The pump in a heated bath delivers upward, and this part takes its liquid out of the tank to a hose connection at the side. Heights are in mm from the floor of the pump's outlet socket, which is 10 deep and 12.2 in bore, widening slightly upward. Directly above, a 4 mm stainless plate with a 12.2 hole lies at 129 to 133 and a cover plate with a 12.5 hole reaches up to 134.5. The stainless hose nipple, 12 outside and 9 in bore at its root, begins 39.5 to the side of the socket's axis, with its own axis horizontal at 172. Flow is 10 L/min at up to 0.4 bar; water, glycol and silicone oil pass at −10 to 150 °C. Plan for 2,000 a year.

Both plate and nipple are stainless, so a tube of stainless 304 can be welded to each and suits the liquids. At 12 × 1 mm it fits the holes and matches the nipple's outside; 10 L/min runs through its 10 mm bore at 2.1 m/s.

One bend turns the flow from upright to level. Between the cover plate and the outlet's axis lie 37.5 mm, and a 36 mm radius uses nearly all of it: the bend begins 1.5 mm above the plate. Three diameters is also an easy radius for a 1 mm wall. It leaves only 3.5 mm of straight tube at the nipple, too little to clamp, so the tube must be bent long and cut back.

The lower end stops 1 mm above the socket's floor and sits 9 mm deep. It slips in without a seal, because what leaks there falls back into the bath.

CAD program (FreeCAD, mm):

```python
"""Flow pipe. Z points up; the floor of the pump's socket lies at z = 223, its axis at x = -56.5, and the nipple towards -x."""

import FreeCAD as App
import Part
from FreeCAD import Vector

PIPE_D = 12
PIPE_X = -56.5
PIPE_R = 36
PIPE_END = -96
NIPPLE_Z = 395
PUMP_Z = 207
CHAMBER_H = 14
PUMP_WALL = 2
PIPE_WALL = 1
PIPE_Z = PUMP_Z + CHAMBER_H + PUMP_WALL + 1


def route(r):
    """A solid rod of radius r along the pipe's path: upright, one bend, level end."""
    rise = NIPPLE_Z - PIPE_R - PIPE_Z
    centre = Vector(PIPE_X - PIPE_R, 0, NIPPLE_Z - PIPE_R)
    axis = Vector(0, -1, 0)

    disc = Part.Face(Part.Wire(Part.makeCircle(r, Vector(PIPE_X, 0, PIPE_Z))))
    riser = disc.extrude(Vector(0, 0, rise))
    disc = disc.translated(Vector(0, 0, rise))
    bend = disc.revolve(centre, axis, 90)
    disc = disc.rotated(centre, axis, 90)
    spout = disc.extrude(Vector(PIPE_END - centre.x, 0, 0))
    return riser.fuse(bend).fuse(spout).removeSplitter()


def tube(d, wall):
    return route(d / 2).cut(route(d / 2 - wall))


result = tube(PIPE_D, PIPE_WALL)
Part.show(result)
```
